Five flush hatches close the front bay of a cart, where the charger and controls sit. This part carries all five and takes their screws.

Datum: x from the cart's middle, y from the front plate's inner face.
- The bay is 2340 wide and 780 deep between upright plates, to which the part is fixed. Ribs support it under the inner seams.
- Hatch seams: x ±290, ±830 and ±1150; y 15 and 770.
- The hatches are 8 thick, and each has ten countersunk M8 × 20 screws, 20 inside its seams. Along each side they stand at mid-length and 90 from the corners, and at each end 90 from the corners.
- A control enclosure, 440 wide over its glands, must lift out between the seams at 290 and 830.
- People stand on the hatches, 1 kN each.
- 12 a year.

Fifty threads have to meet five hatches, so I cut the whole support from one plate rather than weld it up from bars. Laser-cut 10 mm S355 holds all the openings in true relation. At the bay's full 2340 × 780 mm it would have no gap, and would jam between the upright plates. I therefore take 1 mm off each outer edge, which gives 2338 × 778 mm; the weld bridges the gap.

Each hatch gets a 40 mm ledge all round, with the screws in its middle. The bars between hatches are therefore 80 mm wide. The openings are 675 mm long and 240, 460 or 500 mm wide. The 460 mm one passes the 440 mm enclosure with 20 mm to spare. Inside corners have a 20 mm radius.

The M8 threads run through the full 10 mm. Their 6.8 mm core holes are marked through the hatches, drilled and tapped after the plate is welded in, because welding heat pulls a thin frame of this size, and a tap only follows the hole that it finds. The model still has 8 mm holes in their place, which must come out before the plate is cut.

The model, in CadQuery:

```python
"""Front grid. x counts from the cart's middle, and y from the middle between its axles: the front plate's inner face lies at y = -1830. The underside lies on z = 0."""

import cadquery as cq

RAIL_X = 1270
PLATE = 10
FRONT = -1850
FRONT_FACE = FRONT + 10
FRONT_IN = FRONT_FACE + PLATE
WHEEL_BOX = 90  # from a wheel's middle to the webs on each side
GIRDER_X = RAIL_X - WHEEL_BOX - PLATE  # inner face of the long webs
CROSS_OUT = 1050
LEDGE = 40
WELD_GAP = 1  # from each outer edge to the upright plates
HATCH_X = 1150
STRIP_Y = (770, 1060)
BORDER = 35
FRONT_SEAMS = (-HATCH_X, -830, -290, 290, 830, HATCH_X)
SCREW_EDGE, SCREW_CORNER = 20, 90  # from the seam, and from a hatch's corner
BOTH = (-1, 1)


def pair(pitch, centre=(0, 0)):
    return [(centre[0] + s * pitch / 2, centre[1]) for s in BOTH]


def four(pitch, centre=(0, 0)):
    return [(centre[0] + s * pitch[0] / 2, centre[1] + e * pitch[1] / 2) for e in BOTH for s in BOTH]


def cells(xs, ys):
    """Middle and size of each field between the seams."""
    return [(((x0 + x1) / 2, (y0 + y1) / 2), (x1 - x0, y1 - y0)) for y0, y1 in zip(ys, ys[1:]) for x0, x1 in zip(xs, xs[1:])]


def hatch_holes(centre, size):
    """Three screws along each side of a hatch and two at each end."""
    w, l = size
    return [*four((w - 2 * SCREW_EDGE, l - 2 * SCREW_CORNER), centre), *pair(w - 2 * SCREW_EDGE, centre), *four((w - 2 * SCREW_CORNER, l - 2 * SCREW_EDGE), centre)]


FRONT_CELLS = cells(FRONT_SEAMS, (FRONT + BORDER, -STRIP_Y[1]))

x0 = -GIRDER_X + WELD_GAP
x1 = GIRDER_X - WELD_GAP
y0 = FRONT_IN + WELD_GAP
y1 = -CROSS_OUT - WELD_GAP
fields = FRONT_CELLS

piece = cq.Workplane("XY").center((x0 + x1) / 2, (y0 + y1) / 2).rect(x1 - x0, y1 - y0).extrude(PLATE)

for centre, (w, l) in fields:
    opening = (
        cq.Workplane("XY")
        .center(*centre)
        .rect(w - 2 * LEDGE, l - 2 * LEDGE)
        .extrude(PLATE)
        .edges("|Z")
        .fillet(20)
    )
    piece = piece.cut(opening)

result = (
    piece.faces(">Z")
    .workplane(origin=(0, 0, PLATE))
    .pushPoints([p for field in fields for p in hatch_holes(*field)])
    .hole(8)
)
```
